It locks a drone's slide-in battery and is released by the thumb that pulls the pack out. Datum: pack's nose at its underside, y to the tail, z up.

- It is joined to the pack's ABS underside (z 0), which has two 1.9 mm holes at x ±3.5, y 28.2.
- The body has a sill to lock behind: front face y 53.15, 1.2 thick, x ±4, top at z -3.8. The body's inner floor is at z -5.2, but thickened to z -4.8 from y 28.5 to 51.2.
- Behind the sill, from y 54.3 to the tail, the floor is open over x ±6.7, with front corners of radius 2.5; its outer face is at z -6.4.
- The pack must lock by itself when pushed home, also with some tenths of scatter.
- Holding load: 30 N toward the tail in a crash.
- Release with less than 10 N, many times.
- 100,000 a year.

One moulded tongue can be spring, barb and thumb pad together. It is ABS, like the pack, so that its root can be welded on; two pins place it first.

The tongue is 12.2 mm wide and bends from y 31, tapering from 2.4 to 1.8 mm. Its barb, 21.6 mm further back, bites 1.2 mm behind the sill. Lifting it that far strains the root by at most 1.5 x 2.4 x 1.2/21.6² = 0.9 %, which ABS should bear repeatedly. Release should take roughly 4 to 6 N, to be measured.

A ramp 3.4 mm long lifts the barb over the sill on the way in. The barb hangs below the tongue's root, so it also swings a little toward the tail as it lifts. I leave 0.55 mm before the sill, so it can still drop in; the price is a pack with slight end play.

In a crash the 30 N bear on 8 x 1.2 mm of barb, about 3 MPa. The pad fills the opening in the floor, is hollow to avoid sink marks, and has three ribs for grip.

CAD program (CadQuery, mm):

```python
"""Battery catch. A tongue under the pack; the thumb lifts its ribbed pad, and its barb clears the sill.
The origin is the drone's: the pack's nose lies at y -10 and its underside at z 12."""

import math
import cadquery as cq

WALL = 1.2  # shells
THIN = 1.0
DRAFT = 0.6
EARS = [(5.6, 1.3, 1.3), (6, 0.65, 0.65), (7.3, 0.2, 0.2), (16.3, 0, 0), (20, 0.15, 0.1), (22.3, 1.5, 0.2), (24.6, 4, 0.3), (26.6, 6.6, 0.45), (28, 8.6, 0.6)]
FLOOR_Z = EARS[0][0]
PACK_Z = (12, 24)
CATCH_W, CATCH_T, CATCH_ROOT, CATCH_PAD, CATCH_BARB, CATCH_PEG = 12.8, (2.4, 1.8), (15.5, 21), (44.6, 53), 42.6, (3.5, 18.2)
CATCH_RAMP = (39, 42.4)
SILL_Z = FLOOR_Z + WALL + 1.4
CATCH_BITE = 1.2
CATCH_UNDER = SILL_Z + 0.25


def lean(height, draft=DRAFT):
    return abs(height) * math.tan(math.radians(draft))


def rib(x0, x1, y0, y1, root, tip, r, draft=DRAFT):
    """A drafted rib or pocket along z, with these sizes at its tip."""
    levels = []
    for z, grow in ((root, lean(tip - root, draft)), (tip, 0)):
        level = cq.Sketch().rect(x1 - x0 + 2 * grow, y1 - y0 + 2 * grow).vertices().fillet(r + grow)
        levels.append(level.moved(cq.Location(cq.Vector((x0 + x1) / 2, (y0 + y1) / 2, z))))
    return cq.Workplane("XY").placeSketch(*levels).loft(ruled=True)


def catch_pocket():
    return rib(1.2 - CATCH_W / 2, CATCH_W / 2 - 1.2, CATCH_PAD[0] + 1.2, CATCH_PAD[1] - 1.2, CATCH_UNDER + 2, FLOOR_Z + 1.3, 1)


(root, free), (ramp, crest), (pad, end), under = CATCH_ROOT, CATCH_RAMP, CATCH_PAD, CATCH_UNDER
side = [(root, PACK_Z[0]), (root, PACK_Z[0] - CATCH_T[0]), (free, PACK_Z[0] - CATCH_T[0]), (ramp, under),
        (crest, SILL_Z - CATCH_BITE), (CATCH_BARB, SILL_Z - CATCH_BITE), (CATCH_BARB + 0.03, under),
        (end, under), (end, under + THIN), (ramp, under + CATCH_T[1]), (free, PACK_Z[0])]
catch = (
    cq.Workplane("YZ", origin=(-CATCH_W / 2 + 0.3, 0, 0))
    .polyline(side).close().extrude(CATCH_W - 0.6)
    .union(rib(-CATCH_W / 2, CATCH_W / 2, pad, end, under + THIN, FLOOR_Z + 0.1, 2.2))
    .edges("<Z").fillet(0.5)
    .cut(catch_pocket())
)
for y in (pad + 2.2, pad + 4.2, pad + 6.2):
    catch = catch.union(rib(-4.3, 4.3, y - 0.3, y + 0.3, FLOOR_Z + 0.2, FLOOR_Z - 0.25, 0.2, 15))

pegs = (
    cq.Workplane("XY", origin=(0, 0, PACK_Z[0]))
    .pushPoints([CATCH_PEG, (-CATCH_PEG[0], CATCH_PEG[1])])
    .circle(1.8 / 2).extrude(THIN - 0.1)
)

result = catch.union(pegs)
```
